The nozzle row of a dispenser has two settings, one for each plate type. This knob defines both and trims them together.

- Datum: front face of a fixed block, on the knob's axis; distances run backward.
- The block is 10 mm long, with an M6 thread of 1 mm pitch right through. Turning must trim by 1 mm either way. A nylon-tipped screw locks the thread 5 mm in.
- Behind the block slides the row's holder, with a 5.3 mm hole running from 11 to 27 mm in the front setting. The rear setting is 2.25 mm farther back.
- In the holder, a dog 2 mm thick reaches to 1.8 mm from the axis, 14 mm back. It must stop the row at both settings.
- A sprung ball, 2.5 mm and 8 N, presses on the spindle 20 mm back. It must hold the dog against its stop.
- Turned with two fingers, shifted several times a day, wiped with ethanol.
- Quantity: 300 a year.

What the brief asks for is two stops and two detents on a piece that can be screwed in and out. All of them are grooves round a 4.8 mm spindle, so they work at any angle of the knob.

The dog runs in a groove 4.25 mm wide: its own 2 mm plus the 2.25 mm step. The two flanks are the settings. The groove's floor is 3.2 mm thick, which leaves 0.2 mm under the dog. The ball has two notches, 2.65 mm apart instead of 2.25. Each lies 0.2 mm past its stop, so the ball never quite centres and keeps pressing the dog against the flank.

The M6 thread is 8 mm long and stays wholly inside the 10 mm block over the full trim. An undercut ends it before the head, which is 11 mm across and starts 1 mm in front of the block.

The spindle has to pass through the block's thread, and the bore of an M6 thread can be as small as 4.92 mm. A 5 mm spindle would be up to 0.08 mm too thick to go in; at 4.8 mm it has at least 0.12 mm to spare. The notches are still 0.4 mm deep, and the ball sinks into them by 0.3 mm at most. The dog overlaps the flanks of its groove by 0.6 mm.

Round all over, the knob is turned from bar in one holding. 17-4PH is harder than the usual turning grades, and the ball crosses the narrow land between the notches at every change.

CAD program (CadQuery, mm):

```python
"""Knob. z = 0 is the back of its head, 1 mm in front of the block's front face at mid-trim; z runs forward.

KNOB_X, DOG_X and DETENT_X place the head, dog and ball along the dispenser's arm; only their differences count here.
"""

import cadquery as cq

DETENT_W = 1.6
DETENT_LEAD = 0.2
WELL_PITCH = 9
ROW_STEP = WELL_PITCH / 4
KNOB_X = 50
KNOB_THREAD = 10
SPINDLE_D = 4.8  # passes through the block's M6 thread, whose bore can be as small as 4.92
DETENT_X = 29
DOG_X = 35
DOG_D = 2

KNOB = [(2.2, -26.5), (SPINDLE_D / 2, -26.2), (SPINDLE_D / 2, -KNOB_THREAD), (3, 0.5 - KNOB_THREAD), (3, 0), (5.5, 0), (5.5, 10)]
KNOB_GROOVES = [(DETENT_X - KNOB_X - ROW_STEP - DETENT_LEAD, DETENT_W, 2), (DETENT_X - KNOB_X + DETENT_LEAD, DETENT_W, 2),
                (DOG_X - KNOB_X - ROW_STEP / 2, DOG_D + ROW_STEP, 1.6), (-1, 2, 2.3)]

result = (
    cq.Workplane("XZ")
    .polyline([(0, KNOB[0][1]), *KNOB, (0, KNOB[-1][1])])
    .close()
    .revolve(360, (0, 0, 0), (0, 1, 0))
)

for z, width, r in KNOB_GROOVES:
    ring = cq.Workplane("XY", origin=(0, 0, z - width / 2)).circle(r + 2).circle(r).extrude(width)
    result = result.cut(ring)
```
